Two identical linear slides are stacked crosswise in a welding machine. This part joins the lower slide's carriage to the base of the upper slide and sets their directions square.

Datum: middle of the part, x along the lower travel, y along the upper, in mm.
- Lower carriage: two raised strips at y ±77 to ±89, with M6 threads at x ±50, y ±83 and 6 mm dowels standing 10 proud at x 0, y ±83. A fixed cover passes 3 below the strips' tops.
- Upper base: flat underside, 160 wide in x and 471 long in y. Its M6 screws come from above at x ±20, y ±80 and reach 10 below its underside. It has seats for 6 mm dowels at x 0, y ±72.
- Load: about 500 N down, with 125 N m tipping it sideways in y.
- Height adds to the table's height, so keep it low.
- 100 a year.

Squareness is the real task, so both pairs of dowel holes are cut in one set-up. The part is a flat plate of 6061-T6, 160 x 180 x 12 mm, milled and black anodised.

The upper slide's screws stand over the carriage's strips, so the load down passes straight into them. Tipping lifts one side with 125 / 0.16 - 250 = about 530 N, and there the pull runs 30 mm along x from each upper screw to the nearest lower one. If the outer 30 mm of the plate carry it alone, that makes about 20 MPa at the dowel holes and a bow of 0.03 mm, so the plate hardly bends. The screws set its thickness. The upper M6 screws get 10 mm of thread in aluminium, and the lower heads sink 6.5 mm so that the upper base lies flat over them.

The underside has a 6.02 mm hole and a slot for the carriage's dowels; the slot forgives small errors in their spacing. The top holds two pressed-in dowels at y ±72. They are tight for 10 mm, with a slightly smaller drilled hole below as a stop. Between the two sets of holes 4.5 mm of metal remains. Nothing stands below the plate, so the cover passes freely.

The part in CadQuery (millimetres):

```python
"""Saddle."""

import cadquery as cq

BOTH = (-1, 1)
CLEAR = {3: 3.4, 4: 4.5, 5: 5.5, 6: 6.6, 8: 9, 10: 11}  # ISO 273 medium
COUNTERBORE = {4: 8, 5: 9.5, 6: 11, 8: 14}
LEAD_IN = 0.4  # chamfer at the mouth of seats
STAGE_W = 160
FLOOR_Z = 14
BASE_SCREWS = [(x, s * 20, FLOOR_Z) for x in (-80, 80, -150, 150) for s in BOTH]  # in the upper base, x along its own travel; this part uses the first four
BASE_DOWELS = [(s * 72, 0, 0) for s in BOTH]
DOWEL_D = 6
DOWEL_IN = 10
DOWEL_PRESS, DOWEL_SLIP, DOWEL_SLOT = 5.98, 6.02, 7  # each pair of dowels is tight in one piece, and slips into a hole and a slot of the other
CARRIAGE_W = 178
TABLE_Y = 83
TABLE_SCREWS = [(a * 50, b * TABLE_Y) for a in BOTH for b in BOTH]
TABLE_DOWELS = [(0, s * TABLE_Y) for s in BOTH]
TABLE_T, TABLE_SINK = 12, 6.5
SADDLE_L = STAGE_W
SADDLE_TAPS = [(y, x) for x, y, _ in BASE_SCREWS[:4]]
SADDLE_DOWELS = [(y, x) for x, y, _ in BASE_DOWELS]

hole, slot = TABLE_DOWELS

saddle = (
    cq.Workplane("XY")
    .box(SADDLE_L, CARRIAGE_W + 2, TABLE_T, centered=(True, True, False))
    .edges("|Z")
    .fillet(3)
    .faces(">Z")
    .workplane(origin=(0, 0, 0))
    .pushPoints(TABLE_SCREWS)
    .cboreHole(CLEAR[6], COUNTERBORE[6], TABLE_SINK)
)

# A hole, and a slot in line with it, which a pair of dowels slips into.
saddle = (
    saddle.faces("<Z")
    .workplane(origin=(*hole, 0))
    .cskHole(DOWEL_SLIP, DOWEL_SLIP + 2 * LEAD_IN, 90)
    .faces(">Z")
    .workplane(origin=(*slot, 0))
    .slot2D(DOWEL_SLOT, DOWEL_SLIP, 90)
    .cutThruAll()
)

saddle = (
    saddle.faces(">Z")
    .workplane(origin=(0, 0, 0))
    .pushPoints(SADDLE_TAPS)
    .hole(6)
)

# The dowel is tight, and stops where the reamer did.
saddle = (
    saddle.faces(">Z")
    .workplane(origin=(0, 0, 0))
    .pushPoints(SADDLE_DOWELS)
    .cskHole(DOWEL_PRESS, DOWEL_PRESS + 2 * LEAD_IN, 90, depth=DOWEL_IN)
    .faces(">Z")
    .workplane(origin=(0, 0, 0))
    .pushPoints(SADDLE_DOWELS)
    .hole(DOWEL_D - 0.2)
)

result = saddle
```
